- Motor case of a robot's leg joint drive; eight drives a robot, 400 a year.
- Datum: rear face of the reducer, z toward the motor.
- Reducer: 94 outside, bore 74; its gears end at z = -4. Twelve M4 screws on an 86 circle, from 15 degrees, come through it and reach 6.1 past its face; two M3, at 0 and 180, reach 5.5.
- Stator: 80 across, core from z = 8.5 to 33.5, end windings 5 mm longer each way and 75.8 across. The air gap to the rotor is 0.5 mm.
- Front rotor bearing: 17 x 26 x 5, from z = -2.5 to 2.5, with its outer ring fixed here.
- Rear: an end shield centres in your bore at z = 41. Six M3 screws on the 86 circle, from 30 degrees, reach 5 mm in.
- The whole slides into a 94.2 bore.
- Torque on the stator: 9.2 N m peak. It must lead off the motor's heat.
- On four of the eight drives the rear screws also hold a cap that carries the leg's second bearing, 25 x 37 x 7, with its middle at z = 68. That bearing's load runs through this case.

The 0.5 mm air gap rules this part: stator and bearing have to share one axis. So I turn it from the stator's end and cut both seats in one chucking. 6061-T6 carries the heat and machines cheaply at 400 a year.

The stator is bonded into an 80.05 bore against a shoulder. The bearing is bonded into a 26.02 seat in the floor. That floor reaches 3.5 mm into the reducer as a 73.97 spigot, which centres the two and saves length, and stops 0.5 short of the gears.

Screws need metal only at the ends. I keep a 12 mm flange in front, for 9 mm deep M4 threads, and a 10 mm one behind. Between them the outside is turned down to 84, which leaves a 2 mm wall over the stator. 9.2 N m is little for that wall. The leg's second bearing asks more of it, but even 3 kN, about what such a bearing stands at rest, acts 56 mm behind the front flange: 168 N m, or 17 MPa in the wall, where 6061-T6 yields at 240. The rear end of the stator bore also centres the end shield, so it needs no seat of its own.

The part in build123d (millimetres):

```python
"""Large housing. The origin is the drive's output face, so the reducer's rear face, the brief's datum, lies at z = 35 here."""

import math
from dataclasses import dataclass, replace
from build123d import *

PILOT_PLAY = 0.03
GLUE_PLAY = 0.05
PRESS = 0.02
JOURNAL_PLAY = 0.02
LEAD_IN = 0.5
PITCH = {2.5: 0.45, 3: 0.5, 4: 0.7, 5: 0.8, 6: 1.0, 8: 1.25}
CLEARANCE = {2.5: 2.9, 3: 3.4, 4: 4.5, 5: 5.5, 6: 6.6}
COUNTERBORE = {2.5: 4.9, 3: 6.1, 4: 7.5, 5: 9.2, 6: 10.6}
SUNK_HEAD = 2.24
BEARINGS = {"6801": (12, 21, 5), "6802": (15, 24, 5), "6803": (17, 26, 5), "6805": (25, 37, 7)}  # bore, outside, width
BOARD = 1.6
Z = Vector(0, 0, 1)
HERE = Location()
CUT = Mode.SUBTRACT


def frame(origin, z, x=None):
    """A place whose z axis, and x axis if given, point as stated."""
    return Location(Plane(origin, x_dir=x, z_dir=z))


def polar(radius, angle):
    return radius * math.cos(math.radians(angle)), radius * math.sin(math.radians(angle))


def bolt_circle(diameter, count, first):
    return [polar(diameter / 2, first + 360 * k / count) for k in range(count)]


def outline(corners):
    """A face inside the corners (u, v) or (u, v, radius)."""
    points, edges, ends = [Vector(c[0], c[1]) for c in corners], [], []
    for k, (corner, here) in enumerate(zip(corners, points)):
        if len(corner) < 3 or not corner[2]:
            ends.append((here, None, here))
            continue
        back, ahead = (points[k - 1] - here).normalized(), (points[(k + 1) % len(points)] - here).normalized()
        half = math.acos(back.dot(ahead)) / 2
        reach, rise = corner[2] / math.tan(half), corner[2] / math.sin(half) - corner[2]
        ends.append((here + back * reach, here + (back + ahead).normalized() * rise, here + ahead * reach))
    for k, (start, middle, end) in enumerate(ends):
        if (ends[k - 1][2] - start).length > 1e-6:
            edges.append(Edge.make_line(ends[k - 1][2], start))
        if middle is not None:
            edges.append(Edge.make_three_point_arc(start, middle, end))
    face = Face(Wire(edges))
    return face if face.normal_at().Z > 0 else -face


def turned(profile, mode=Mode.ADD, at=HERE):
    """Revolves the corners (diameter, z) or (diameter, z, chamfer) about z."""
    points, corners = [Vector(c[0] / 2, c[1]) for c in profile], []
    for k, (corner, here) in enumerate(zip(profile, points)):
        neighbours = (points[k - 1], points[(k + 1) % len(points)])
        corners += [here + (p - here).normalized() * corner[2] for p in neighbours] if len(corner) > 2 else [here]
    return revolve(at * (Plane.XZ * outline([(p.X, p.Y) for p in corners])), at.z_axis, mode=mode)


def ring(inside, outside, z0, z1, mode=Mode.ADD, at=HERE):
    return turned([(inside, z0), (outside, z0), (outside, z1), (inside, z1)], mode, at)


def pegs(places, diameter, z0, z1, mode=Mode.ADD):
    """A cylinder along the z axis of each place."""
    with Locations(*(place * Pos(0, 0, (z0 + z1) / 2) for place in places)):
        Cylinder(diameter / 2, abs(z1 - z0), mode=mode)


def holes(places, diameter, z0, z1):
    pegs(places, diameter, z0, z1, CUT)


@dataclass(frozen=True)
class Bolting:
    """A set of like screws. Each seat lies on the face of the tapped piece, with z toward the head; grip is what the screw clamps."""

    seats: list
    d: float
    length: float
    grip: float
    head: str = "Cap"

    def at(self, place):
        return replace(self, seats=[place * seat for seat in self.seats])

    def tap(self, depth=None):
        holes(self.seats, self.d, 0, -(depth or math.ceil(2 * (self.length - self.grip + 3.5 * PITCH[self.d])) / 2))

    def clear(self, sunk=0, start=0):
        """Clearance holes, and room for the head over a height of sunk."""
        holes(self.seats, CLEARANCE[self.d], start, self.grip)
        if self.head == "Countersunk":
            wide = self.d * SUNK_HEAD
            for seat in self.seats:
                turned([(0, self.grip - wide / 2), (wide + 1, self.grip + 0.5), (0, self.grip + 0.5)], CUT, seat)
        elif sunk:
            holes(self.seats, COUNTERBORE[self.d], self.grip, self.grip + sunk)

    def threads(self):
        """The tapped holes, as a bought piece lists them."""
        depth = self.length - self.grip + 2 * PITCH[self.d]
        return [{"male": False, "d": self.d, "pitch": PITCH[self.d], "from": s.position, "to": (s * Pos(0, 0, -depth)).position} for s in self.seats]


def facing(way, points):
    return [frame(point, way) for point in points]


WALL_START = 2
PILOT_HEIGHT, SPIGOT_HEIGHT = 2, 3.5
SHIM = 0.15  # diamond-coated friction shim between an output flange and its link
WAVE = 0.8
MOTOR_RING = (31, 35)


@dataclass(frozen=True)
class Module:
    name: str
    od: float
    length: float
    wall: float  # of the link that carries the case
    pilot: float  # the case's pilot, and the bore of its gear ring
    flange: float
    output: tuple  # bolt circle, count, thread, screw length, grip
    case: tuple  # bolt circle, count, thread, screw length
    race_end: float  # back of the crossed roller bearing
    gear_end: float
    stator: float
    stack: float
    winding: float  # height of the end windings
    air_gap: float  # diameter
    rotor_bore: float
    slots: int
    bearing: str
    idler: str  # bearing on the cap's journal
    tube: tuple  # bore, outside
    mouth: float  # cable mouth in the output
    cap: float
    window: float
    groove: float  # width of the cable ways in its links
    waist: tuple  # where the housing is turned down between its two flanges
    lid: float  # of the cap that carries a journal
    thread: float  # of the screws that close it
    cap_angles: tuple = (30, 90, 150, 210, 270, 330)
    post_angles: tuple = (60, 240)
    lead_angles: tuple = (35, 85, 135)
    shim: float = SHIM

    front = property(lambda m: WALL_START + m.wall)
    floor = property(lambda m: m.gear_end + 2.5)
    stack_start = property(lambda m: m.floor + 1 + m.winding)
    stack_end = property(lambda m: m.stack_start + m.stack)
    rim = property(lambda m: m.stack_end + max(m.winding + 2.5, 6.5))
    shield = property(lambda m: m.rim + 1.5)
    rear = property(lambda m: m.shield - 1 - WAVE - BEARINGS[m.bearing][2])  # where the rear bearing begins
    board = property(lambda m: m.shield + 4.3)
    board_top = property(lambda m: m.board + BOARD)
    board_d = property(lambda m: m.cap - 4.4)
    board_hole = property(lambda m: m.tube[0] + 1)
    tube_end = property(lambda m: m.tube[1] - 0.8)
    output_disc = property(lambda m: (m.board - 3, m.board - 1.4))
    stop_lip = property(lambda m: m.front - PILOT_HEIGHT - 0.2)
    journal = property(lambda m: BEARINGS[m.bearing][0])
    mesh = property(lambda m: (m.race_end + 2, m.gear_end - SPIGOT_HEIGHT - 0.5))  # where the teeth run
    rollers = property(lambda m: (m.flange + m.pilot) / 2)
    dowel = property(lambda m: Pos(-m.output[0] / 2, 0))
    dowel_d = property(lambda m: m.output[2] - 1)
    posts = property(lambda m: [polar(m.board_d / 2 - 3.6, a) for a in m.post_angles])
    leads = property(lambda m: [polar(max((m.stator + m.air_gap) / 4 - 0.4, MOTOR_RING[1] / 2 + 1.4), a) for a in m.lead_angles])

    @property
    def output_bolts(self):
        circle, count, d, length, grip = self.output
        return Bolting(facing(-Z, [(*p, 0) for p in bolt_circle(circle, count, 180 / count)]), d, length, grip)

    @property
    def case_bolts(self):
        circle, count, d, length = self.case
        return Bolting(facing(-Z, [(*p, self.gear_end) for p in bolt_circle(circle, count, 180 / count)]), d, length, self.gear_end - WALL_START - d - 0.1)

    @property
    def closing_bolts(self):
        """They hold reducer and housing together on the bench, and their heads clock the module in its link."""
        grip = self.gear_end - self.front + 1.5 - self.thread
        return Bolting(facing(-Z, [(*p, self.gear_end) for p in bolt_circle(self.case[0], 2, 0)]), self.thread, 5 * round(grip / 5 + 1), grip)

    @property
    def cap_bolts(self):
        length, grip = (10, 5) if self.cap < self.od else (20, self.length - 3 - self.rim)
        return Bolting(facing(Z, [(*polar(self.case[0] / 2, a), self.rim) for a in self.cap_angles]), self.thread, length, grip)

    @property
    def board_bolts(self):
        return Bolting(facing(Z, [(*p, self.board) for p in self.posts]), 2.5, 6, BOARD)


LARGE = Module("Large", od=94, length=99, wall=7, pilot=74, flange=62, output=(48, 6, 6, 16, 7), case=(86, 12, 4, 35), race_end=19, gear_end=35,
               stator=80, stack=25, winding=5, air_gap=60, rotor_bore=48, slots=18, bearing="6803", idler="6805", tube=(10, 13), mouth=22, cap=80, window=20, groove=11, waist=(47, 66),
               lid=4, thread=3)


def bearing_seat(size, play=-PRESS):
    """Bore and depth that hold a bearing's outer ring: N7, or G7 with play."""
    _, outside, width = BEARINGS[size]
    return outside + play, width


m = LARGE

seat, width = bearing_seat(m.bearing, JOURNAL_PLAY)
spigot, nose, bore = m.pilot - PILOT_PLAY, m.gear_end - SPIGOT_HEIGHT, m.stator + GLUE_PLAY
with BuildPart() as housing:
    turned([(seat - 3, nose), (spigot, nose, LEAD_IN), (spigot, m.gear_end), (m.od, m.gear_end, 0.3), (m.od, m.rim, 0.3), (bore, m.rim, LEAD_IN), (bore, m.stack_start),
            (m.stator - 2.4, m.stack_start), (m.stator - 2.4, m.floor), (seat, m.floor, 0.3), (seat, m.floor - width), (seat - 3, m.floor - width)])
    ring(m.stator + 4, m.od, *m.waist, CUT)
    m.case_bolts.tap()
    m.closing_bolts.tap()
    m.cap_bolts.tap()

result = housing.part
```
